A roller under a conveyor bed bends the return belt toward the drive. To steer the belt, the roller is set slightly askew. This part is its standing axle. Sizes are from the middle between the rails.

- The rails' inner faces are at ±205 mm; their webs are 4 mm thick.
- Near web: a 12.2 mm hole, with a bush 12 mm outside, 8.4 mm inside and 5 mm long. The axle swivels here.
- Far web: a slot 9 mm high. This end is shifted ±6 mm along the conveyor, then clamped together with a 15 mm block that lies outside the web and has an 8.4 mm hole.
- Two ball bearings, 20 × 47 × 14 mm, with inner faces at ±187 mm. Their inner rings stand still and must not be squeezed sideways.
- Load: the belt turns by 22° at 1,330 N, so 2 × 1,330 × sin 11° = 510 N, shared by the bearings.
- 600 a year, for dry halls.

The axle is turned from C45, 410 mm long, so that it just fills the space between the webs.

An M8 thread in each end, 18 mm deep, takes the screws that pass the bush and the block. The near screw clamps the bush, which is 1 mm longer than the web is thick, so the axle stays free to swivel. The far one clamps axle, web and block together.

The bearing seats are 19.99 mm: the inner rings stand still under the load and may slide on. Outside them the ends are 19.9 mm, so the bearings pass easily. Between them the axle is 25 mm thick, which gives each ring a shoulder. Shoulders and circlip grooves leave each ring 0.25 mm of float both ways, so the two bearings can't be forced against each other.

Strength decides nothing. Each bearing presses with 255 N, 13 mm from the web's middle: 3.3 N m, or about 4 MPa in the drilled seat.

The model, in build123d:

```python
"""Snub axle."""

from functools import cache
from build123d import *

X = Vector(1, 0, 0)
Z = Vector(0, 0, 1)
TAIL, HEAD = ENDS = (-1, 1)
UNDER_TOP = (Align.CENTER, Align.CENTER, Align.MAX)
FRAME_W = 460
RAIL_W = 25
RAIL_WALL = 4
RAIL_Y = FRAME_W / 2 - RAIL_W
WEB_Y = RAIL_Y + RAIL_WALL
BEARING_BORE = 20
BEARING_W = 14
BEARING_Y = 187
CHAMFER = 1
SHOULDER_R = 0.8
AXLE_SEAT_D, AXLE_END_D, SNUB_TAP = BEARING_BORE - 0.01, BEARING_BORE - 0.1, 18  # g6: the standing inner ring slides
RING_FLOAT = 0.25  # of an inner ring, to its shoulder and to its circlip
AXLE_D = 25
CIRCLIP_GROOVE_D = 19
CIRCLIP_GROOVE_W = 1.3
HOLDER_T = 15
END_AXLE_Y = WEB_Y + HOLDER_T


def at(x, y, z, way=Z, along=None):
    """A place whose own z points along way."""
    return Location(Plane((x, y, z), x_dir=along or (Z if abs(way.X) > 0.99 else X), z_dir=way))


def outline(points, plane=Plane.XZ, radius=0):
    """A closed outline. radius rounds all its corners; a third number in a point rounds that one."""
    with BuildSketch(plane) as sketch:
        with BuildLine():
            Polyline(*(point[:2] for point in points), close=True)
        make_face()
        if radius:
            fillet(sketch.vertices(), radius)
        for u, v, corner in (point for point in points if len(point) == 3):
            fillet(sketch.vertices().sort_by_distance((u, v))[0], corner)
    return sketch.sketch


def both_ends(half):
    """A turned profile (r, z) that is the same at both ends."""
    return [*half, *((r, -z, *corner) for r, z, *corner in reversed(half))]


def holes(places, d, depth):
    """Holes into the part being built, each against the z of its place."""
    with Locations(*places):
        Cylinder(d / 2, depth, align=UNDER_TOP, mode=Mode.SUBTRACT)


def tapped(places, d, depth):
    """Blind threads, with the core hole three pitches deeper."""
    pitch = {5: 0.8, 6: 1, 8: 1.25}[d]
    holes(places, round(d - pitch, 1), depth + 3 * pitch)
    holes(places, d, depth)


AXLE_SHOULDER_Y, CIRCLIP_Y = BEARING_Y - RING_FLOAT, BEARING_Y + BEARING_W + RING_FLOAT
AXLE_SEAT = [(AXLE_END_D / 2, CIRCLIP_Y + CIRCLIP_GROOVE_W), (AXLE_SEAT_D / 2, CIRCLIP_Y), (AXLE_SEAT_D / 2, AXLE_SHOULDER_Y, SHOULDER_R), (AXLE_D / 2, AXLE_SHOULDER_Y)]  # shaft seat 6204
END_AXLE, SNUB_AXLE = ([(AXLE_END_D / 2 - CHAMFER, end), (AXLE_END_D / 2, end - CHAMFER), *AXLE_SEAT] for end in (END_AXLE_Y, RAIL_Y))


def clip_grooves(starts, d, width):
    """Grooves round the part being built, each from its z upward."""
    for z in starts:
        revolve(outline([(d / 2, z), (d, z), (d, z + width), (d / 2, z + width)]), Axis.Z, mode=Mode.SUBTRACT)


def idler_axle(profile):
    with BuildPart() as part:
        revolve(outline(both_ends([*reversed(profile), (0, profile[0][1])])), Axis.Z)
        clip_grooves((CIRCLIP_Y, -CIRCLIP_Y - CIRCLIP_GROOVE_W), CIRCLIP_GROOVE_D, CIRCLIP_GROOVE_W)
    return part.part


@cache
def make_snub_axle():
    with BuildPart() as part:
        add(idler_axle(SNUB_AXLE))
        tapped([at(0, 0, e * RAIL_Y, Z * e) for e in ENDS], 8, SNUB_TAP)
    return part.part


result = make_snub_axle()
```
